This tube is the rear half of a dry hull that a submersible takes to 3.0 MPa in the sea. The whole vehicle hangs from it. Stations run aft from its joint with the front half; angles from the top.

- Outside 220 mm, ending at 351.
- Front half: 206 mm bore, 77 mm deep ahead of 0, of which this tube's spigot takes 28 mm. Eight M6 bolts on a 237 mm circle, every 45° from 22.5°, reach 12 mm past the joint; 5 mm dowel at 180°.
- Rear bulkhead: 205.9 mm spigot with two O-rings, entering 38 mm. Ten M5 countersunk screws at 343, every 36° from 18°; 4 mm pin on top at 345.
- Lifting eye: M6 screws on top at 136 and 276, on 16 mm spacers; 950 N upward in all.
- Leak probe: M3 in the front rim, 96 mm below the axis.
- Clear bore 182 mm for sliding equipment.
- Both joints must come apart by hand tools after months at sea.
- 60 a year.

A 7 mm wall of 6061-T6 sees 3.0 × 110 / 7 = 47 MPa, and leaves room for the rear mouth's lead-in and countersinks. It is turned from thick seamless tube, which also yields the 254 mm flange.

Each fixing of the eye lifts with 475 N. Both stand on ring frames, 14 mm wide and bored to 182, so their holes end 4.4 mm short of the dry side. Spot faces 1 mm deep give the spacers a flat seat.

The flange is 18 mm thick, enough for the bolts' 12 mm of thread and the drill's run-out. A spigot with two O-ring grooves seals inside the bolt circle.

Seals stick, so each joint has its own way apart. Two M6 screws in through threads at ±90° press the flange open. At the rear rim, notches 16 mm wide above and below take levers. A slot there lets the bulkhead's pin in one way only, and the mouth has a 20° lead-in for its O-rings.

CAD program (build123d, mm):

```python
"""Aft hull. y runs aft and is 554 at the joint with the front half; z is up."""

import functools
import math
from collections import namedtuple
from build123d import *

Drilling = namedtuple("Drilling", "d depth tap tap_depth sink seat seat_depth ream pitch", defaults=(0,) * 7)
PITCH = {3: 0.5, 4: 0.7, 5: 0.8, 6: 1.0, 10: 1.5, 12: 1.75}
CLEAR = {3: 3.4, 4: 4.5, 5: 5.5, 6: 6.6}
FLAT_HEAD = {3: 6.72, 4: 8.96, 5: 11.2}
DRILL_POINT = 0.3  # height of a 118 degree point, in diameters
EDGE_BREAK = 0.3  # on the flange's front edge and the rear rim, where a hand meets them


def tapped(size, length, **more):
    """A thread for a screw that reaches `length` below the mouth."""
    pitch = more.get("pitch", PITCH.get(size))
    return Drilling(size - pitch, round(length + 3.1 * pitch, 1), size, round(length + 1.55 * pitch, 2), **more)


def tapped_through(size, wall, **more):
    pitch = more.get("pitch", PITCH.get(size))
    return Drilling(size - pitch, round(wall + 3.8 * pitch, 1), size, round(wall + 2.2 * pitch, 1), **more)


def clearance(size, wall, **more):
    return Drilling(CLEAR[size], wall + 1, **more)


def countersunk(size, wall):
    return clearance(size, wall, sink=FLAT_HEAD[size])


def radial(angle, y, r, x=0):
    """A place round the y axis, its z pointing outward."""
    return Rot(0, angle, 0) * Pos(x, y, r)


def polar(angle, y, r):
    return r * math.sin(math.radians(angle)), y, r * math.cos(math.radians(angle))


def fore(x, y, z):
    return Location((x, y, z), (90, 0, 0))


def aft(x, y, z):
    return Location((x, y, z), (-90, 0, 0))


def sunk(places, depth):
    return [place * Pos(0, 0, -depth) for place in places]


def evenly(count, first=0):
    return [first + 360 * k / count for k in range(count)]


SIDES = (1, -1)
HULL_R = 110
BORE_R = 103  # 206 H8; the 7 mm wall is rated to 300 m
RIB_R, RIB_W = 91, 14  # ring frames, which leave 4 round and under the blind screws
SPIGOT_R = BORE_R - 0.065  # 206 f7 once both faces are hard anodised
LEAD_R, LEAD_L = 1.1, 3  # lead-in at a spigot's tip
MOUTH_R, MOUTH_L = BORE_R + 1.4, 4  # 20 degree lead-in, which opens 0.6 clear of a seated O-ring
LAND_L = 11.5
GROOVE_R, GROOVE_W, GROOVE_AT = BORE_R - 2.8, 4.8, (5, 13.5)  # from the spigot's tip; a 196.4 x 3.53 ring is stretched 2% and squeezed 20%
NOSE_SEAM, FLANGE_SEAM, HULL_END = 183, 554, 905
LONG_SPIGOT, SHORT_SPIGOT = 38, 28
FORE_TIP, AFT_TIP, BULKHEAD_TIP = NOSE_SEAM - LONG_SPIGOT, FLANGE_SEAM - SHORT_SPIGOT, HULL_END - LONG_SPIGOT
JOINT_ANGLES, JOINT_EDGE = evenly(10, 18), 8
BULKHEAD_SCREWS = [radial(a, HULL_END - JOINT_EDGE, HULL_R) for a in JOINT_ANGLES]
JOINT_CLEAR = countersunk(5, HULL_R - BORE_R)
CLOCK_EDGE = 6
CLOCK_SLOT_W = 4.2
PRY_W, PRY_L = 16, 2.5  # notches above and below, where two levers draw a joint off its O-rings
FLANGE_R = 127
FLANGE_BACK = 572
BOLT_R, BOLT_SEAT = 118.5, 541
BOLT_ANGLES = evenly(8, 22.5)
FLANGE_BOLTS = [fore(*polar(a, BOLT_SEAT, BOLT_R)) for a in BOLT_ANGLES]
DOWEL_AT = polar(180, FLANGE_SEAM, BOLT_R)  # clocks the two hulls
DOWEL_HOLE = Drilling(4.8, 9, ream=5)
JACK_THREADS = [aft(*polar(side * 90, FLANGE_BACK, BOLT_R)) for side in SIDES]  # two M6 screws press the hulls apart
EYE_RIBS = (690, 830)
SEAT_R, SEAT_D = HULL_R - 1, 16.5  # spot faces under the lifting eye's spacers
RIB_M6 = tapped(6, 10, seat=SEAT_D, seat_depth=HULL_R - SEAT_R)
EYE_SEATS = [radial(0, y, HULL_R) for y in EYE_RIBS]
PROBE_R = 96
FORE_PROBE, FLANGE_PROBE, AFT_PROBE = PROBES = [fore(0, tip, -PROBE_R) for tip in (FORE_TIP, AFT_TIP, BULKHEAD_TIP)]
PROBE_HOLE = tapped(3, 5)


def spigot(tip):
    return [(SPIGOT_R - LEAD_R, tip), (SPIGOT_R, tip + LEAD_L)]


def mouth(end):
    return [(BORE_R, end - MOUTH_L), (MOUTH_R, end)]


def front_edge(r, y):
    return [(r - EDGE_BREAK, y), (r, y + EDGE_BREAK)]


def rear_edge(r, y):
    return [(r, y - EDGE_BREAK), (r - EDGE_BREAK, y)]


def screwed_mouth(end):
    return [*mouth(end - LAND_L - 1.2), (MOUTH_R, end - 0.5), (MOUTH_R + 0.5, end)]


def bays(start, ribs, end):
    """The stretches of thin wall between ring frames."""
    edges = [start, *(y + side * RIB_W / 2 for y in ribs for side in (-1, 1)), end]
    return list(zip(edges[::2], edges[1::2]))


AFT_OUTER = [*spigot(AFT_TIP), (SPIGOT_R, FLANGE_SEAM), *front_edge(FLANGE_R, FLANGE_SEAM), (FLANGE_R, FLANGE_BACK - 2), (FLANGE_R - 2, FLANGE_BACK), (HULL_R, FLANGE_BACK),
             *rear_edge(HULL_R, HULL_END)]
*AFT_BAYS, AFT_MOUTH = bays(FLANGE_SEAM + 4, EYE_RIBS, HULL_END)
AFT_INNER = [(RIB_R, AFT_TIP), (RIB_R, AFT_MOUTH[0] - 3), (RIB_R + 3, AFT_MOUTH[0]), (BORE_R, AFT_MOUTH[0]), *screwed_mouth(HULL_END)]


def outline(points, plane=Plane.XY):
    """A closed sketch through points; a point with a third number is reached by an arc."""
    with BuildSketch() as sketch:
        with BuildLine():
            for a, b in zip(points, [*points[1:], points[0]]):
                RadiusArc(a[:2], b[:2], b[2]) if len(b) > 2 else Line(a[:2], b)
        make_face()
    return plane * sketch.sketch


def backward(points):
    """The same path from its other end."""
    return [points[-1][:2], *((*a[:2], -b[2]) if len(b) > 2 else a[:2] for a, b in zip(points[-2::-1], points[::-1]))]


def band(r0, r1, s0, s1):
    return [(r0, s0), (r1, s0), (r1, s1), (r0, s1)]


@functools.cache
def cutter(hole):
    """The room that a hole takes, from its mouth toward -z."""
    r = hole.d / 2
    steps = [(hole.seat / 2, hole.seat_depth), (hole.tap / 2, hole.tap_depth), (hole.ream / 2, hole.depth - 0.5), (r, hole.depth)]
    steps = [step for step in steps if step[0]]
    points, top = ([(hole.sink / 2, 0)], hole.sink / 2 - r) if hole.sink else ([], 0)
    for radius, depth in steps:
        points += [(radius, -top), (radius, -depth)]
        top = depth
    with BuildPart() as room:
        revolve(outline([(0, 0), *points, (0, -hole.depth - DRILL_POINT * hole.d)], Plane.XZ))
    return room.part


def drill(*patterns):
    """Cuts each (hole, places) out of the piece being built."""
    for hole, places in patterns:
        add([place * cutter(hole) for place in places], mode=Mode.SUBTRACT)


def turn_grooves(tip):
    for at in GROOVE_AT:
        revolve(outline(band(GROOVE_R, BORE_R + 1, tip + at, tip + at + GROOVE_W)), Axis.Y, mode=Mode.SUBTRACT)


def cut_notches(end):
    """The two pry notches and the clock pin's slot in a rim."""
    with BuildSketch() as pry:
        with Locations((0, end)):
            SlotOverall(PRY_W, 2 * PRY_L)
    extrude(pry.sketch, HULL_R + 1, both=True, mode=Mode.SUBTRACT)
    with BuildSketch() as slot:
        with Locations((0, end)):
            SlotCenterToCenter(2 * CLOCK_EDGE + 1, CLOCK_SLOT_W, rotation=90)
    extrude(slot.sketch, HULL_R + 1, mode=Mode.SUBTRACT)


AFT_HOLES = [(JOINT_CLEAR, BULKHEAD_SCREWS), (RIB_M6, EYE_SEATS), (DOWEL_HOLE._replace(ream=5.08), [fore(*DOWEL_AT)]), (PROBE_HOLE, [FLANGE_PROBE]),
             (tapped(6, 12), sunk(FLANGE_BOLTS, FLANGE_SEAM - BOLT_SEAT)), (tapped_through(6, FLANGE_BACK - FLANGE_SEAM), JACK_THREADS)]


def make_hull_section(outer, inner, thin, tip, holes):
    with BuildPart() as hull:
        revolve(outline(outer + backward(inner)), Axis.Y)
        for start, end in thin:
            revolve(outline(band(RIB_R - 1, BORE_R, start, end)), Axis.Y, mode=Mode.SUBTRACT)
        turn_grooves(tip)
        drill(*holes)
    return hull.part


with BuildPart() as hull:
    add(make_hull_section(AFT_OUTER, AFT_INNER, AFT_BAYS, AFT_TIP, AFT_HOLES))
    cut_notches(HULL_END)

result = hull.part
```
